- Job: the square black base of a trophy cup. It hides the lower end of the cup's clamping rod and holds 230 g of plaster, poured in from below.
- Datum: the underside of the rim, on the cup's axis.
- At 60.5 mm up stands a round foot, 65 mm inside and 69 mm outside. It has four inward keys, 1.4 mm wide and 2.5 mm long, square to the base's sides and starting 0.3 mm up. It must be centred and kept from turning.
- An M6 rod runs down the axis. Its 22 mm washer presses upward at 20 mm; a socket turns the 10 mm nut below it.
- A closing sheet, 87.4 mm square and 1.5 mm thick with a 25 mm hole, is cemented in with its lower face at 1 mm.
- Load: foot and washer squeeze the base with up to 460 N.
- Room: 100 mm square.
- Indoors, 0 to 35 °C; 5,000 a year.

The squeeze decides the inside. The foot presses about 33 mm from the axis and the washer within 11 mm. A flat 2.2 mm deck between them would see about 80 MPa, too much for plastic. So the deck sinks in a steep funnel, about 2 mm thick, that ends in a 3 mm seat over a 25 mm well. The well clears washer and socket and keeps the plaster off the nut.

I injection mould it in black ABS in a polished mould. Walls are 2.2 mm, drafted 1.5°, and the hollow opens downward, which also leaves it free for pouring. A rebate 2.5 mm deep takes the closing sheet.

The block is 75 mm wide at its base, which leaves a flat of about 70.7 mm on top for the 69 mm foot. A slotted ring, 2 mm high and 0.3 mm clear of the foot's bore, centres it and takes its keys. The stepped foot is 90.5 mm square. The block's corners have stopped chamfers.

The model, in FreeCAD:

```python
"""Plinth."""

import FreeCAD as App
import Part
from FreeCAD import Vector
from math import radians, sqrt, tan

DRAFT, RIB_DRAFT = 1.5, 0.5
SLOPE = tan(radians(DRAFT))
ROD_HOLE = 6.6  # ISO 273 clearance for M6
SPIGOT_T, SPIGOT_H, SPIGOT_PLAY = 1.5, 2, 0.3
KEYS = 4
KEY_W = 1.4
KEY_PLAY = 0.3
KEY_OUT, KEY_H = 2.5, 15  # how far the round foot's keys stand in from its bore; height of the cutter for their slots
PLINTH_H = 60.5
FOOT_W, FOOT_H, FOOT_CORNER = 90.5, 15, 2
LEDGE_W, LEDGE_H, LEDGE_EDGE = 88.5, 17, 1.5
BLOCK_W, BLOCK_CORNER, DECK_EDGE = 75, 1.5, 1
CHAMFER, STOP_Z, STOP_H = 5, 23, 6
PLINTH_WALL = 2.2
ROOM_CORNER = 1
DECK_UNDER = PLINTH_H - PLINTH_WALL
LEDGE_UNDER = LEDGE_H - PLINTH_WALL
REBATE_W, REBATE_H = 88, 2.5  # for the cover
WELL_R, WELL_H, WELL_SEAT_T = 12.5, 20, 3  # takes the washer and a 10 mm socket, and keeps the plaster off them
WELL = [(WELL_R + 0.2, REBATE_H), (WELL_R, WELL_H, 0.8)]
FUNNEL_OUT = [(14.3, REBATE_H), (14.5, WELL_H, 5), (30.5, DECK_UNDER, 1), (32, DECK_UNDER), (32, PLINTH_H)]
FUNNEL_IN = [(13.5, WELL_H + WELL_SEAT_T, 2), (29, PLINTH_H, 2), (30.5, PLINTH_H), (30.5, PLINTH_H + SPIGOT_H)]
BELL_BORE_R = 32.5

ORIGIN, UP = Vector(0, 0, 0), Vector(0, 0, 1)


def section(points, y=0):
    """An upright face with these (x, z) corners."""
    corners = [Vector(x, y, z) for x, z in points]
    return Part.Face(Part.makePolygon(corners + corners[:1]))


def around(shape, angles):
    """Copies of the shape, turned about the axis."""
    return [shape.rotated(ORIGIN, UP, angle) for angle in angles]


def round_top(body, radius):
    top = max(body.Faces, key=lambda f: f.CenterOfMass.z)
    return body.makeFillet(radius, top.Edges)


def turned(corners):
    """The upright section between these corners and the axis, revolved; a third number rounds a corner."""
    points = [(0, corners[0][1]), *[c[:2] for c in corners], (0, corners[-1][1])]
    body = section(points).revolve(ORIGIN, UP, 360)
    for r, z, rounding in [c for c in corners if len(c) > 2]:
        edges = [
            e
            for e in body.Edges
            if isinstance(e.Curve, Part.Circle)
            and abs(e.Curve.Radius - r) < 1e-3
            and abs(e.Curve.Center.z - z) < 1e-3
        ]
        body = body.makeFillet(rounding, edges)
    return body


def bar(width, length, z, height, slope=SLOPE):
    """A bar along Y whose two long sides lean in."""
    half = width / 2
    inset = height * slope
    points = [(-half, z), (half, z), (half - inset, z + height), (inset - half, z + height)]
    return section(points, -length / 2).extrude(Vector(0, length, 0))


def square(width, corner, z, height):
    """A drafted square block with rounded corners."""
    flat = width / 2 - corner
    side = bar(width, 2 * flat, z, height)
    cone = Part.makeCone(corner, corner - height * SLOPE, height, Vector(flat, flat, z), UP, 90)
    return side.multiFuse(around(side, [90]) + around(cone, range(0, 360, 90))).removeSplitter()


def spigot(bore_r, z):
    """A slotted ring that centres the bore above it and takes its keys."""
    outer = bore_r - SPIGOT_PLAY
    inner = outer - SPIGOT_T
    inset = SPIGOT_H * tan(radians(2 * DRAFT))
    ring = section(
        [(inner, z), (outer, z), (outer - inset, z + SPIGOT_H), (inner + inset, z + SPIGOT_H)]
    ).revolve(ORIGIN, UP, 360)
    slot = bar(KEY_W + KEY_PLAY, 2 * (KEY_OUT + KEY_PLAY), z, KEY_H, -tan(radians(RIB_DRAFT)))
    slot = slot.translated(Vector(0, bore_r, 0))
    return ring.cut(around(slot, [i * 360 / KEYS for i in range(KEYS)]))


def plinth_room():
    inside = BLOCK_W - 2 * PLINTH_WALL
    across = (inside - (CHAMFER - PLINTH_WALL * (2 - sqrt(2)))) * sqrt(2)  # between opposite chamfers
    upper = bar(inside, 2 * inside, LEDGE_UNDER, DECK_UNDER - LEDGE_UNDER)
    for width, angle in [(inside, 90), (across, 45), (across, 135)]:
        side = bar(width, 2 * inside, LEDGE_UNDER, DECK_UNDER - LEDGE_UNDER)
        upper = upper.common(side.rotated(ORIGIN, UP, angle))
    foot = round_top(square(FOOT_W - 2 * PLINTH_WALL, ROOM_CORNER, 0, LEDGE_UNDER), ROOM_CORNER)
    lower = square(inside, ROOM_CORNER, LEDGE_UNDER, STOP_Z - ROOM_CORNER - LEDGE_UNDER)
    room = foot.fuse(lower).fuse(upper).removeSplitter()
    return round_top(room, ROOM_CORNER)


def block_corner(z):
    """How far the block's sharp corner would lie from the axis."""
    return (BLOCK_W / 2 - (z - LEDGE_H) * SLOPE) * sqrt(2)


# Block with stopped chamfers
plinth = square(BLOCK_W, BLOCK_CORNER, LEDGE_H, PLINTH_H - LEDGE_H)
top, low = [
    Vector(block_corner(z) - CHAMFER / sqrt(2), -CHAMFER, z) for z in (PLINTH_H, STOP_Z + STOP_H)
]
end = Vector(block_corner(STOP_Z), -CHAMFER, STOP_Z)
outside = Vector(block_corner(STOP_Z), -CHAMFER, PLINTH_H)
# The arc leaves the chamfer tangentially, so its middle lies on the bisector of tangent and chord
tangent, chord = low - top, end - low
bisector = tangent * (1 / tangent.Length) + chord * (1 / chord.Length)
middle = low + bisector * (chord.Length / bisector.Length**2)
outline = Part.Wire(
    [
        Part.LineSegment(top, low).toShape(),
        Part.Arc(low, middle, end).toShape(),
        Part.LineSegment(end, outside).toShape(),
        Part.LineSegment(outside, top).toShape(),
    ]
)
stop = Part.Face(outline).extrude(Vector(0, 2 * CHAMFER, 0))
for cutter in around(stop, range(45, 360, 90)):
    plinth = plinth.cut(cutter)
plinth = round_top(plinth.removeSplitter(), DECK_EDGE)

# Stepped foot
ledge = round_top(square(LEDGE_W, FOOT_CORNER, FOOT_H, LEDGE_H - FOOT_H), LEDGE_EDGE)
plinth = plinth.fuse(ledge).fuse(square(FOOT_W, FOOT_CORNER, 0, FOOT_H)).removeSplitter()

# Hollow, with a rebate for the cover, the funnel, the nut's well and a spigot for the bell foot
plinth = plinth.cut(plinth_room())
plinth = plinth.cut(square(REBATE_W, ROOM_CORNER, 0, REBATE_H))
plinth = plinth.fuse(turned(FUNNEL_OUT)).removeSplitter()
plinth = plinth.cut(turned(FUNNEL_IN))
plinth = plinth.cut(turned(WELL))
plinth = plinth.fuse(spigot(BELL_BORE_R, PLINTH_H))
plinth = plinth.cut(Part.makeCylinder(ROD_HOLE / 2, PLINTH_H))

result = plinth.removeSplitter()
Part.show(result)
```
